Between a screw bearing and its locknut, a spacer passes the clamping force to the bearing's inner ring and turns with it at up to 3,000 rpm. It sits on a 12 mm journal; the inner ring measures 20.5 mm outside and the standing outer ring begins at 20.7 mm, while the locknut is 22 mm across, and there are 2 mm at most along the shaft for the spacer. The axis it belongs to pushes with 2 kN both ways, and 600 are needed a year.

A 22 mm locknut would rub on the standing outer ring, so the spacer must be smaller than the inner ring. At 19 mm outside it stays 0.85 mm clear of the outer ring and still covers most of the inner ring's face.

The bore is 12.1 mm, which slides over the 12 mm journal and keeps the ring near centre. It is chamfered 0.3 mm on one side. A thickness of 1.5 mm separates nut and outer ring and leaves the rest of the journal to the thread.

The chamfered face has π/4 x (19² - 12.7²) = 157 mm². It carries the locknut's clamping force as well as the thrust: if I allow 5 kN for the clamping, 5 + 2 = 7 kN gives 45 MPa, far below the 300 MPa or so at which C45 yields. Flat, parallel faces matter more than strength, because an uneven ring would tilt the bearing. I turn it from C45 bar, grind both faces and blacken it.

The part in FreeCAD (millimetres):

```python
"""Spacer."""

import FreeCAD as App
import Part
from FreeCAD import Vector

SMALL_LEAD_IN = 0.3
SPACER_D, SPACER_BORE, SPACER_T = 19, 12.1, 1.5


def bore(d, depth, top, lead_in=0.0):
    """A flat-bottomed hole, down from the height top."""
    hole = Part.makeCylinder(d / 2, depth, Vector(0, 0, top - depth))
    if lead_in:
        cone = Part.makeCone(d / 2, d / 2 + lead_in, lead_in, Vector(0, 0, top - lead_in))
        hole = hole.fuse(cone)
    return hole


spacer = Part.makeCylinder(SPACER_D / 2, SPACER_T)
spacer = spacer.cut(bore(SPACER_BORE, SPACER_T, SPACER_T, SMALL_LEAD_IN)).removeSplitter()

result = spacer
Part.show(result)
```
